This plate spreads vacuum over the sole of a robot's board gripper, in wood dust, for boards of up to 45 kg; 200 a year. Positions are from its middle. Above it lies a flat floor of 320 x 1,064 mm with a 20 mm air port at (0, 60) and one at (0, -60), each feeding its own half at 0.6 bar below the air's pressure. Sixteen M5 screws pass up through the plate at (±155, ±80), (±155, ±240), (±115, ±346.5) and (±115, ±476.5). A foam mat, 290 x 1,064, is glued below; its 72 holes, 30 mm wide, lie at x = ±25 and ±75 and at y = ±39 to ±471 in steps of 54. Each hole takes a small check valve with an M8 thread 6 mm long. Eight more holes in the mat, 16 mm wide, clear the heads of the screws at x = ±115; the other heads lie beside it. The halves must not leak into each other, and every kilogram comes off the payload.

Each half gets a shallow chamber cut into the upper face, so the floor above serves as its lid and no hoses run to the cells. The chambers are 190 x 480 mm and 6 mm deep, in 12 mm tooling plate of 6061-T6. That leaves 6 mm, just the length of the valves' threads.

Vacuum bends this floor. As a strip clamped at its edges it sees 0.06 x 190² / (2 x 6²) = 30 MPa and gives some 0.15 mm, which the foam doesn't notice.

Round each chamber runs a step 10 mm wide and 2 mm deep for a 3 mm foam gasket. The plates meet metal to metal and squeeze it by a third. A 10 mm land parts the two gaskets, and all screws lie outside them.

The plate is sawn to size and routed from one side, with the 72 threads tapped through. It weighs about 8 kg.

CAD program (CadQuery, mm):

```python
"""Suction plate."""

import cadquery as cq


def corners(length, width):
    return [(u * length / 2, v * width / 2) for u, v in ((1, 1), (-1, 1), (-1, -1), (1, -1))]


def grid(us, vs):
    return [(u, v) for u in us for v in vs]


def spaced(pitch, count, middle=0):
    return [middle + pitch * (k - (count - 1) / 2) for k in range(count)]


CLEARANCE = {5: 5.5}
WALL, MIDDLE_BOX, HOOD = 10, (160, 311), (120, 522)  # half sizes
SUCTION_T = 12
GASKET_WIDTH = 10
GASKET_SEAT = 2
CHAMBER_DEPTH, CELL_VALVE = 6, (8, 2.5)  # thread and bore of the valve that shuts a cell which the panel leaves open
SOLE = (2 * MIDDLE_BOX[0], 1064)
ZONE = (190, 480)
ZONE_Y = 255
SUCTION_HOLES = [spot for y in (-ZONE_Y, ZONE_Y) for spot in grid(spaced(50, 4), spaced(54, 9, y))]
HOOD_Y = -(MIDDLE_BOX[1] + HOOD[1] - WALL) / 2
LID_SCREWS = corners(2 * HOOD[0] - WALL, 130)
SOLE_SPOTS = grid(spaced(2 * MIDDLE_BOX[0] - WALL, 2), spaced(160, 4)) + [(x, y + side * HOOD_Y) for side in (1, -1) for x, y in LID_SCREWS]


def round_zone(margin):
    """Length, width and corner of a vacuum chamber with a margin round it."""
    return ZONE[0] + 2 * margin, ZONE[1] + 2 * margin, 20 + margin


def suction_pockets(margin, depth):
    length, width, corner = round_zone(margin)
    outlines = (
        cq.Sketch()
        .push([(0, -ZONE_Y), (0, ZONE_Y)])
        .rect(length, width)
        .reset()
        .vertices()
        .fillet(corner)
    )
    return cq.Workplane("XY", origin=(0, 0, SUCTION_T - depth)).placeSketch(outlines).extrude(depth)


plate = (
    cq.Workplane("XY")
    .rect(*SOLE)
    .extrude(SUCTION_T)
    .cut(suction_pockets(GASKET_WIDTH, GASKET_SEAT))
    .cut(suction_pockets(0, CHAMBER_DEPTH))
)

holes = (
    cq.Workplane("XY")
    .pushPoints(SUCTION_HOLES)
    .circle(CELL_VALVE[0] / 2)
    .extrude(SUCTION_T)
    .pushPoints(SOLE_SPOTS)
    .circle(CLEARANCE[5] / 2)
    .extrude(SUCTION_T)
)

result = plate.cut(holes)
```
